Behind the skin on each side of a hospital robot sits a stop switch that people press from outside. This part carries the switch.

Datum: the switch's axis, on the face it mounts against.
- The switch needs a 22.3 mm hole with a key notch 3.2 mm wide that reaches 13 mm from the axis, toward the front.
- The frame's cross wall, the only place to fix to, lies 83 mm ahead. It has a slot of 3.4 by 20.4 mm, and beside it an edge bent toward the rear, 31 mm long, with its inner face 34.5 mm outboard of the datum.
- The skin's inner face lies 37.5 mm outboard over that edge and about 35 mm outboard at the switch. It should find backing here when something knocks it. Toward the rear it curves inward.
- A 38 mm square push pad stands in a 40 mm square opening in the skin and moves in toward the switch.
- Push: 150 N. The switch travels only 2.5 mm, so the support must hardly give.
- 1,200 a year, the same piece for left and right.

Stiffness sets the shape. A flat 3 mm strip, 56 mm high and reaching 83 mm from the wall, would give 150 × 83³ / (3 × 210,000 × 126) = 1.1 mm, nearly half the switch's travel. So the 3 mm S235 is bent into a channel.

Its flanges point outward and end 34 mm from the mounting face, about 1 mm short of the skin, which can rest on them in a knock. Between them are 50 mm, room for the 38 mm pad.

The channel runs 20 mm past the switch's axis. There the flange corners are cut off by 16 mm to clear the curving skin. At the front a 6 mm chamfer clears the cross wall's bend, and the flanges pass 0.5 mm inside its bent edge.

A 20 mm tab goes into the wall's slot and places the bracket for welding. Hole, notch and tab are symmetrical about the middle height, so the piece turned over serves the other side.

The model, in FreeCAD:

```python
"""Stop bracket. A channel; the origin is the middle of its switch's mounting face, and the welded end lies to -y."""

import FreeCAD as App
import Part
from FreeCAD import Vector

PAD_Y = 222
SWITCH_HOLE = 22.3
CASTOR_X = 166
FRAME_T = 3
CROSS_Y = 139
TAB = 20
SEAT_W = 90
SEAT_LIP = 245
STOP_BRACKET, SWITCH_KEY = (56, 20), (3.2, 13)  # its height and its length behind the switch; the hole's notch to IEC 60947-5-1

SWITCH_X = CASTOR_X + SEAT_W / 2  # the face that carries a stop switch

t, (h, end), (key_w, key_out) = FRAME_T, STOP_BRACKET, SWITCH_KEY
root, lip = CROSS_Y - PAD_Y, SEAT_LIP - SWITCH_X


def block(x, height, r):
    """A block from x to the lip, with its two long edges at x rounded to r."""
    box = Part.makeBox(lip - x, end - root, height, Vector(x, root, -height / 2))
    return box.makeFillet(r, [e for e in box.Edges if e.BoundBox.XMax < x + 0.01 and e.BoundBox.YLength > 1])


# a sheet t thick, with bends of inside radius t
bracket = block(-t, h, 2 * t).cut(block(0, h - 2 * t, t))

for y, size in ((root, 2 * t), (end, 16)):  # clear of the cross wall's bend, and of the skin where it curves inward
    corners = [e for e in bracket.Edges if e.CenterOfMass.x > lip - 0.01 and abs(e.CenterOfMass.y - y) < 0.01]
    bracket = bracket.makeChamfer(size, corners)

tab = Part.makeBox(t, 2 * t - 1, TAB, Vector(-t, root - (2 * t - 1) / 2, -TAB / 2))
bracket = bracket.fuse(tab).removeSplitter()

hole = Part.makeCylinder(SWITCH_HOLE / 2, t, Vector(-t, 0, 0), Vector(1, 0, 0))
key = Part.makeBox(t, key_out, key_w, Vector(-t, -key_out, -key_w / 2))
bracket = bracket.cut(hole).cut(key)

result = bracket
Part.show(result)
```
